- Hidden core of a folding rule's edgewise centre joint: fixed to one leg, it turns between two head plates fixed to the other.
- Datum: the pivot axis; the fixed leg fills the quadrant +x, +y.
- Pivot 2.97 mm, close running.
- Head plates: R9, 0.8 mm sheet, 3.2 mm apart. Left free in the middle and carried near the edge, each springs at about 1,500 N/mm. Riveting draws each in by 0.06 mm.
- The joint must hold 0.1 N m, waxed (friction 0.15), and keep holding as it wears.
- Fixed leg: pocket of R15.3, between two cover plates 3.2 mm apart, with two 1.5 mm rivets at R12.4, 24° and 66° from x.
- The other leg closes against the line y = 0 when folded and x = 0 when straight. Between the head plates it is hollowed to R9.5 round the pivot.
- Forced straight, the pivot pulls with 112 N along x.
- 20,000 a year.

Friction that lasts needs the heads to flex, so both faces are relieved 0.2 mm deep out to R8. The heads then touch only the rim from R8 to R9. Each presses with about 88 N, and the two rims hold 2 x 0.15 x 88 x 8 = 0.21 N m, twice what is asked.

The rest is a 3.2 mm disc of R9 with a quarter-round tail of R15, 0.3 mm inside its pocket. The tail's straight edges stand 0.5 mm back from both axes, so they never reach the other leg. With 112 N at the pivot, the worse rivet carries about 150 N, or 42 MPa in double shear.

It is brass C260, blanked, with corners rounded to 1.6 mm, half the thickness. The reliefs are spot-faced. The holes are drilled, being small for such thick sheet, and the pivot's is reamed to 3 mm.

The model, in FreeCAD:

```python
"""Mid-plate. The disc runs between the heads; the tail is riveted between the cover plates."""

from math import cos, radians, sin, sqrt

import FreeCAD as App
import Part
from FreeCAD import Vector

THICK = 4.8
HEAD_R = 9
WING_T = 0.8  # the head and cover plates, of hard strip
CORE = THICK - 2 * WING_T  # the mid-plate's thickness
RELIEF_R, RELIEF = 8, 0.2
TAIL_R = 15
TAIL_INSET = 0.5
TAIL_RIVET_R, TAIL_RIVET_ANGLES = 12.4, (24, 66)
TAIL_RIVETS = [(TAIL_RIVET_R * cos(radians(a)), TAIL_RIVET_R * sin(radians(a))) for a in TAIL_RIVET_ANGLES]
RIVET_HOLE = 1.5  # the rivet swells to fill its holes
CENTRE_PIVOT_HOLE = 3

# where the tail's straight sides meet the head and the tail's arc
TAIL_START = sqrt(HEAD_R**2 - TAIL_INSET**2)
TAIL_END = sqrt(TAIL_R**2 - TAIL_INSET**2)
DIAGONAL = sqrt(0.5)

bottom = -CORE / 2
p1 = Vector(TAIL_START, TAIL_INSET, bottom)
p2 = Vector(TAIL_END, TAIL_INSET, bottom)
p3 = Vector(TAIL_INSET, TAIL_END, bottom)
p4 = Vector(TAIL_INSET, TAIL_START, bottom)
tail_mid = Vector(TAIL_R * DIAGONAL, TAIL_R * DIAGONAL, bottom)
head_mid = Vector(-HEAD_R * DIAGONAL, -HEAD_R * DIAGONAL, bottom)

outline = Part.Wire([
    Part.LineSegment(p1, p2).toShape(),
    Part.Arc(p2, tail_mid, p3).toShape(),
    Part.LineSegment(p3, p4).toShape(),
    Part.Arc(p4, head_mid, p1).toShape(),
])
plate = Part.Face(outline).extrude(Vector(0, 0, CORE))
upright = [e for e in plate.Edges if e.BoundBox.ZLength > CORE / 2]
plate = plate.makeFillet(CORE / 2, upright)

plate = plate.cut(Part.makeCylinder(CENTRE_PIVOT_HOLE / 2, CORE, Vector(0, 0, bottom)))
for x, y in TAIL_RIVETS:
    plate = plate.cut(Part.makeCylinder(RIVET_HOLE / 2, CORE, Vector(x, y, bottom)))

for z in (CORE / 2 - RELIEF, bottom):
    plate = plate.cut(Part.makeCylinder(RELIEF_R, RELIEF, Vector(0, 0, z)))

result = plate
Part.show(result)
```
